A robot's tools bolt to a rotating face that follows ISO 9409-1-40-4-M6, 85 mm from the wrist's centre. Behind it, measured from that centre, the same shaft runs in a 15 × 35 × 11 mm ball bearing from 25 to 36 mm and a 20 × 37 × 9 mm one from 54 to 63 mm, with a 1 mm shim in front. A 25 × 38 × 7 mm oil seal stands from 64.5 to 71.5 mm, and the fixed nose round it ends at 72. A bevel gear with a 12 mm bore, from 11.5 to 25 mm with a 4 mm cross hole at 21.5, drives the shaft with up to 15 N·m. Tools bend it with up to 40 N·m. Make 1,000 a year, for a dusty welding shop.

I make flange and shaft in one piece, so that the tool face runs true to the bearings without a joint between them. It is turned from 42CrMo4 bar, and the seats are ground in line. As bar, at about 30 HRC, the 25 mm track would be too soft for a seal in this dust, which would wear a groove under the lip. So I have the track induction hardened to about 55 HRC, 1 mm deep. The grinding comes after it, and takes off what the heat has distorted.

The steps grow toward the tool: 12.01 mm for the gear, 15.01 and 20.01 for the bearings, 25 for the seal, then the 50 mm flange. So gear and bearings all go on from the rear. Between the bearings the shaft is 18 mm. The bending there is about 32 N·m, or 56 MPa, far below what this steel bears.

The flange is 12 mm thick and starts 1 mm in front of the fixed nose. It has the standard's 25 mm recess, four M6 threads cut right through and a 6 mm pin hole on the 40 mm circle. A 4 mm cross hole pins the gear, and a drilled dot on the rim shows the zero.

CAD program (build123d, mm):

```python
"""Tool flange."""

import math
from collections import namedtuple
from build123d import *

FLANGE_X = 85
LEAD_IN = 0.5
Teeth = namedtuple("Teeth", "module count shift")
SHIFT = 0.4
WRIST_GEAR, WRIST_PINION = Teeth(0.8, 97, -SHIFT), Teeth(0.8, 11, SHIFT)
BEVEL_GEAR, BEVEL_PINION, MITRE = Teeth(1, 30, 0), Teeth(1, 15, 0), Teeth(1.5, 22, 0)
SEAT = 0.01
SHIM = 0.5  # between the 15 mm bearing's outer ring and the fixed nose; drawn at its middle size, and chosen from 0.2 to 0.8 on assembly
COARSE = {3: 0.5, 4: 0.7, 5: 0.8, 6: 1, 8: 1.25, 10: 1.5, 12: 1.75, 16: 2}
WAY = {"+X": Vector(1, 0, 0), "-X": Vector(-1, 0, 0), "+Y": Vector(0, 1, 0), "-Y": Vector(0, -1, 0), "+Z": Vector(0, 0, 1), "-Z": Vector(0, 0, -1)}
SUBTRACT = Mode.SUBTRACT


def centres(a, b):
    return a.module * (a.count + b.count) / 2


def polar(r, angle, about=(0, 0)):
    return about[0] + r * math.cos(math.radians(angle)), about[1] + r * math.sin(math.radians(angle))


def ring(d, count, start=0, about=(0, 0)):
    return [polar(d / 2, start + 360 * k / count, about) for k in range(count)]


def corners(u, v, about=(0, 0)):
    return [(about[0] + a * u, about[1] + b * v) for a, b in ((1, 1), (-1, 1), (-1, -1), (1, -1))]


def across(axis, level):
    """The sketch plane square to an axis: (y, z) across X, (x, z) across Y, (x, y) across Z."""
    return {"X": Plane.YZ.offset(level), "Y": Plane.XZ.offset(-level), "Z": Plane.XY.offset(level)}[axis[-1]]


def spot(side, level, at=(0, 0), spin=0):
    """A place on that plane, with its own z toward the side."""
    plane = across(side, level)
    return Location(Plane(plane.from_local_coords(tuple(at)), x_dir=plane.x_dir, z_dir=WAY[side])) * Rot(0, 0, spin)


def outline(arcs):
    """A sketch drawn anticlockwise round the arcs (u, v, r) and their tangents; r is 0 at a corner, negative in a hollow."""
    runs = []
    for (u0, v0, r0), (u1, v1, r1) in zip(arcs, arcs[1:] + arcs[:1]):
        if len(arcs) > 1:
            normal = math.degrees(math.atan2(v1 - v0, u1 - u0) - math.acos((r0 - r1) / math.hypot(u1 - u0, v1 - v0)))
            runs.append((polar(r0, normal, (u0, v0)), polar(r1, normal, (u1, v1)), normal))
    with BuildSketch() as sketch:
        if len(arcs) == 1:
            with Locations(arcs[0][:2]):
                Circle(arcs[0][2])
        else:
            with BuildLine():
                for (u, v, r), before, after in zip(arcs, runs[-1:] + runs, runs):
                    if r:
                        turn = (after[2] - before[2]) % 360 - (360 if r < 0 else 0)
                        ThreePointArc(before[1], polar(r, before[2] + turn / 2, (u, v)), after[0])
                    Line(after[0], after[1])
            make_face()
    return sketch.sketch.face()


def sharp(*points):
    return [(u, v, 0) for u, v in points]


def prism(arcs, axis, start, end, draft=0, edge=0):
    """An outline extruded along an axis, with draft, and with its far edge rounded."""
    way, face = WAY["+" + axis[-1]] * math.copysign(1, end - start), across(axis, start) * outline(arcs)
    with BuildPart() as feature:
        extrude(face if face.normal_at().dot(way) > 0 else -face, abs(end - start), taper=draft)
        if edge:
            fillet(feature.faces().sort_by(Axis((0, 0, 0), way))[-1].edges(), edge)
    return feature.solid()


def revolved(points):
    """A section of (diameter, z) points, revolved about z."""
    with BuildPart() as feature:
        revolve(Face(Wire.make_polygon([(d / 2, 0, z) for d, z in points])), Axis.Z)
    return feature.solid()


def slab(arcs, axis, start, end, draft=0, edge=0, mode=Mode.ADD):
    add(prism(arcs, axis, start, end, draft, edge), mode=mode)


def spun(points, places=(Location(),), mode=Mode.ADD):
    add([place * revolved(points) for place in places], mode=mode)


def steps(z, *lengths):
    """(diameter, z) points of a stepped shaft or bore from z on; each length is (diameter, to z)."""
    points = []
    for d, to in lengths:
        points, z = points + [(d, z), (d, to)], to
    return points


Round = namedtuple("Round", "outside bore chamfer reliefs", defaults=((), LEAD_IN, ()))


def section(shape):
    """The closed section of a turned shape, with its square outer corners chamfered."""
    bore = list(shape.bore) or [(0, shape.outside[0][1]), (0, shape.outside[-1][1])]
    loop, points = [Vector(d / 2, z) for d, z in list(shape.outside) + bore[::-1]], []
    loop = [p for p, q in zip(loop, loop[1:] + loop[:1]) if (p - q).length > 1e-6]
    loop = [p for o, p, q in zip(loop[-1:] + loop, loop, loop[1:] + loop[:1]) if o.X or p.X or q.X]
    for before, here, after in zip(loop[-1:] + loop, loop, loop[1:] + loop[:1]):
        a, b = here - before, after - here
        size = min(shape.chamfer, a.length * 0.4, b.length * 0.4)
        broken = here.X > 0 and size > 0.1 and a.normalized().cross(b.normalized()).Z > 0.999
        points += [here - a.normalized() * size, here + b.normalized() * size] if broken else [here]
    return [(round(2 * p.X, 4), round(p.Y, 4)) for p in points]


def turned(shape):
    spun(section(shape))
    for d, z0, z1 in shape.reliefs:
        spun([(d, z0), (d + 10, z0), (d + 10, z1), (d, z1)], mode=SUBTRACT)


Cut = namedtuple("Cut", "kind side level at size depth above fit through more", defaults=((), 0, 0, 0, False, False, 0))


def holes(side, level, at, d, depth, through=True, sink=0):
    return Cut("hole", side, level, at, d, depth, through=through, more=sink)


def reamed(side, level, at, d, depth, through=False):
    return Cut("hole", side, level, at, d, depth, fit=True, through=through)


def tapped(side, level, at, d, depth, through=False, pitch=0):
    return Cut("thread", side, level, at, d, depth, through=through, more=pitch or COARSE[d])


def witness(side, level, at):
    """A drilled dot; it faces its mate on the next link when the axis is at zero."""
    return holes(side, level, [at], 2, 0.5, False)


def pilot_drill(cut):
    """Diameter and full-size depth of the drill that makes or starts a hole."""
    if cut.kind == "thread":
        return cut.size - cut.more, cut.depth + (1 if cut.through else 2.5 * cut.more)
    return round(cut.size, 1) - (0.25 if cut.size > 13 else 0.2) if cut.fit else cut.size, cut.depth + (1 if cut.through or cut.fit else 0)


DRILL_POINT, JIG_POINT = (math.tan(math.radians(90 - angle / 2)) / 2 for angle in (140, 118))  # length of a drill's point, in diameters


def machined(cuts):
    """Takes faces, seats, pockets and holes off the piece that is being built."""
    waste = []
    for cut in cuts:
        out, d, deep = (1 if cut.side[0] == "+" else -1), cut.size, cut.depth
        if cut.kind == "face":
            slab(sharp(*corners(900, 900)), cut.side, cut.level, cut.level + out * 20, mode=SUBTRACT)
            continue
        if cut.kind == "pocket":
            waste.append(prism(cut.at, cut.side, cut.level - out * deep, cut.level + out))
            continue
        if cut.kind == "spigot":
            points = [(d - 2 * LEAD_IN, 0), (d, -LEAD_IN)] if cut.fit else [(d, 0)]
            points += [(d, -deep), (cut.more, -deep), (cut.more, 0)]
        elif cut.kind == "mouth":
            points = [(0, deep), (d + 4 * deep, deep), (d - 2 * deep, -2 * deep), (0, -2 * deep)]
        elif cut.kind in ("recess", "groove", "back_face"):
            deep += cut.through
            points = [(0, cut.above), *([(d + 2 * LEAD_IN, 0), (d, -LEAD_IN)] if cut.fit else [(d, cut.above)]), (d, -deep), (0, -deep)]
        else:
            drill, drilled = pilot_drill(cut)
            sink = cut.more if cut.kind == "hole" else 0
            points = [(0, 1), *([(sink, 1), (sink, 0), (d, (d - sink) / 2)] if sink else [(d, 1)])]
            points += [(d, -drilled)] if cut.through or drill == d else [(d, -deep), (drill, -deep), (drill, -drilled)]
            points += [(0, -drilled - (0 if drill > 25 else JIG_POINT if drill == d and not cut.through else DRILL_POINT) * drill)]
        tool = revolved(points)
        waste += [spot(cut.side, cut.level, at) * tool for at in cut.at]
    add(waste, mode=SUBTRACT)


def cross_hole(z, d, shaft_d):
    return [holes("+X", shaft_d / 2, [(0, z)], d, shaft_d)]


CROSS_X = -centres(WRIST_GEAR, WRIST_PINION)
CROSS_BEARING = (7, 22, 7)
TRUNNION_BEARING = (12, 16, 10)
MITRE_BEARING, FLANGE_BEARING, FLANGE_SEAL = (15, 35, 11), (20, 37, 9), (25, 38, 7)
INPUT_BEARING_X = -69
Bevel = namedtuple("Bevel", "teeth mate face bore hub front back pin")
BEVELS = {"Bevel gear": Bevel(BEVEL_GEAR, BEVEL_PINION, 5, CROSS_BEARING[0], 14, 6.2, 17, 13), "Bevel pinion": Bevel(BEVEL_PINION, BEVEL_GEAR, 5, 6, 11, 11, CROSS_X - INPUT_BEARING_X, 21),
          "Mitre gear": Bevel(MITRE, MITRE, 8, TRUNNION_BEARING[0], 20, 11.5, 25, 21.5)}
MITRE_PIN = 4
MITRE_BACK = BEVELS["Mitre gear"].back
MITRE_SEAT = BEVELS["Mitre gear"].bore + SEAT
MITRE_HOLE = cross_hole(BEVELS["Mitre gear"].pin, MITRE_PIN, BEVELS["Mitre gear"].bore)
CARRIER_REAR = MITRE_BACK + MITRE_BEARING[2] + SHIM
FLANGE_SHOULDER = 63
FLANGE_D, FLANGE_RECESS, FLANGE_T = 50, 25, 12
FLANGE_SCREWS, FLANGE_PIN = ring(40, 4, 45), [(0, 20)]
# The seal's track is induction hardened to about 55 HRC, 1 deep, and then ground in line with the bearings' seats
TOOL_FLANGE = Round(steps(12, (MITRE_SEAT, MITRE_BACK), (MITRE_BEARING[0] + SEAT, CARRIER_REAR + 1), (18, FLANGE_SHOULDER - 10), (FLANGE_BEARING[0] + SEAT, FLANGE_SHOULDER + 1),
                          (FLANGE_SEAL[0], FLANGE_X - FLANGE_T), (FLANGE_D, FLANGE_X)), steps(12, (0, FLANGE_X - 6), (FLANGE_RECESS, FLANGE_X)))
FLANGE_HOLES = [*MITRE_HOLE, witness("-X", -FLANGE_D / 2, (0, FLANGE_X - FLANGE_T + 3))]
FLANGE_CUTS = [tapped("+Z", FLANGE_X, FLANGE_SCREWS, 6, FLANGE_T, True), reamed("+Z", FLANGE_X, FLANGE_PIN, 6, 6)]

with BuildPart() as flange:
    turned(TOOL_FLANGE)
    machined(FLANGE_CUTS + FLANGE_HOLES)

result = flange.part
```
